- Cushion a pocket defibrillator inside a soft carrying case that a drone lowers to the ground. One insert lies in the base and an equal one, turned over, in the lid.
- Defibrillator: 133 x 126 x 50 mm, corner radius 10, 0.75 kg, centred in the case.
- Each half of the case is 184 x 194 mm inside and 37 mm deep from the seam. Corner radius is 13, walls taper 1°, and the floor edge has a 4 mm radius.
- In the lid, a flat metal cross 1.5 mm thick, 168 mm from tip to tip both ways, lies against the floor, with a screw head at its centre that stands 4.3 mm off the floor.
- A bystander must be able to grip the device as soon as the lid is open.
- Load: 22 N at 3 g, plus knocks from the side on landing.
- Every gram is flown.
- 10,000 a year.

One shape has to serve both halves, so it is symmetrical and made of light foam, pressed in a heated mould with 2° of draft on its outside.

It fills the case from the floor to 12 mm short of the seam, 25 mm in all. The pocket holds 13 mm of the device, so a 24 mm band stays bare between the two inserts for fingers.

Under the device a 112 x 104 mm window leaves a ledge about 11 mm wide. Its 5,100 mm² carries 22 N at 4.3 kPa, through 12 mm of foam. The window saves weight and clears the lid's screw head; the metal cross presses into the foam by 1.5 mm.

Long slots behind all four sides leave foam walls of 7 to 8 mm. These can fold into the slots and soften a knock from the side.

The model, in CadQuery:

```python
"""Foam insert, drawn as it lies in the lid: z counts up from the seam, and the pocket opens downward."""

import cadquery as cq

CASE_W = 194
CASE_L = 204
CASE_H = 84
CASE_WALL = 5
AED = (133, 126, 50)


def oblong(w, h, r, spots=((0, 0),)):
    """Rounded rectangles, one centred on each spot."""
    return cq.Sketch().push(list(spots)).rect(w, h).reset().vertices().fillet(r).reset()


gap = CASE_WALL + 0.3

skin = (
    cq.Workplane("XY", origin=(0, 0, 12))
    .placeSketch(oblong(CASE_W - 2 * gap, CASE_L - 2 * gap, 18 - gap))
    .extrude(CASE_H / 2 - CASE_WALL - 12, taper=2)
    .faces(">Z")
    .edges()
    .fillet(4)
)

# the pocket widens downward, toward its mouth
pocket = (
    cq.Workplane(cq.Plane((0, 0, AED[2] / 2), (1, 0, 0), (0, 0, -1)))
    .placeSketch(oblong(AED[0], AED[1], 10))
    .extrude(AED[2] / 2 - 11, taper=-1)
)
window = (
    cq.Workplane("XY", origin=(0, 0, AED[2] / 2))
    .placeSketch(oblong(112, 104, 10))
    .extrude(CASE_H / 2 - AED[2] / 2, taper=2)
)

# crush pockets
side_pockets = (
    cq.Workplane("XY", origin=(0, 0, 11))
    .placeSketch(oblong(11, 130, 4, [(79, 0), (-79, 0)]))
    .extrude(CASE_H / 2 - 11, taper=2)
)
end_pockets = (
    cq.Workplane("XY", origin=(0, 0, 11))
    .placeSketch(oblong(136, 18, 4, [(0, 79.5), (0, -79.5)]))
    .extrude(CASE_H / 2 - 11, taper=2)
)

result = skin.cut(pocket).cut(window).cut(side_pockets).cut(end_pockets)
```
